The front end of our ice cream freezing cylinder needs a flange for its removable door. It is welded to a stainless barrel, 100 mm outside and 90 mm bore, and the two bores are honed together afterwards.

All positions are from the barrel's axis, seen from the front. The door is held by four M8 studs at ±50 mm across and ±30 mm up. It seals with an O-ring of 96 mm inside diameter and 3 mm cord against your front face. Mix presses on the door with 1.5 bar.

Plastic scrapers slide in through the mouth at every wash and mustn't catch. A magnet in the door, 45 mm right and 44 mm up, has to work a cylindrical switch, 4 mm in diameter and 14 mm long, inside the flange. The switch goes in from above. The opening round the flange is 140 mm wide and reaches 62 mm below the axis. 120 a year.

The pressure is modest: 1.5 bar over the gasket is about 1.2 kN, or 300 N a stud. Thread length and the switch set the thickness instead. Eight millimetres gives each M8 stud a full diameter of thread, and leaves about 2 mm of metal on either side of the switch's 4.1 mm hole.

The flange is milled from 304 plate in three set-ups, 130 x 116 mm with 14 mm corners, so it passes the opening with 5 mm a side.

On the back, a register 100.1 mm in diameter and 3 mm deep centres the barrel for welding. Honing then only has to clean up a small step. At the front the 90 mm bore opens to 94 mm at 45°, which leads the scrapers in and still leaves a flat face under the 96 mm O-ring.

The switch's hole goes 14 mm down from the top edge, so the switch's lower end lies level with the magnet.

The part in FreeCAD (millimetres):

```python
"""Cylinder flange. Its back lies on z = 0, with the register for the barrel; the mouth leads the scrapers in.
y is up, so BACK in the code is the way the flange's top edge looks."""

import FreeCAD as App
import Part
from FreeCAD import Vector

DOWN = Vector(0, 0, -1)
FRONT = Vector(0, -1, 0)
BACK = Vector(0, 1, 0)
BORE = 90
BARREL_D = 100
FLANGE_T = 8
REGISTER = 3
REGISTER_D = BARREL_D + 0.1
MOUTH_LEAD = 2
BLOCK_W = 130
BLOCK_H = 116
BLOCK_R = 14
STUD_PITCH = (100, 60)
REED_X = 45
REED_D = 4
REED_L = 14
GLUE_PLAY = 0.1
MAGNET_Z = BLOCK_H / 2 - REED_L  # the magnet faces the reed's lower end


def bore(way, point, d, depth):
    """A hole of that depth into the face that looks that way."""
    return Part.makeCylinder(d / 2, depth, point, way * -1)


part = Part.makeBox(BLOCK_W, BLOCK_H, FLANGE_T, Vector(-BLOCK_W / 2, -BLOCK_H / 2, 0))
part = part.makeFillet(BLOCK_R, [e for e in part.Edges if e.BoundBox.ZLength > FLANGE_T / 2])

part = part.cut(Part.makeCylinder(BORE / 2, FLANGE_T))
part = part.cut(Part.makeCone(BORE / 2, BORE / 2 + MOUTH_LEAD, MOUTH_LEAD, Vector(0, 0, FLANGE_T - MOUTH_LEAD)))
part = part.cut(bore(DOWN, Vector(0, 0, 0), REGISTER_D, REGISTER))
for x in (-STUD_PITCH[0] / 2, STUD_PITCH[0] / 2):
    for y in (-STUD_PITCH[1] / 2, STUD_PITCH[1] / 2):
        part = part.cut(Part.makeCylinder(4, FLANGE_T, Vector(x, y, 0)))

seat = REED_D + GLUE_PLAY  # the interlock switch's hole, with its drill point
part = part.cut(bore(BACK, Vector(REED_X, BLOCK_H / 2, FLANGE_T / 2), seat, REED_L))
part = part.cut(Part.makeCone(seat / 2, seat / 12, seat / 4, Vector(REED_X, MAGNET_Z, FLANGE_T / 2), FRONT))

result = part.removeSplitter()
Part.show(result)
```
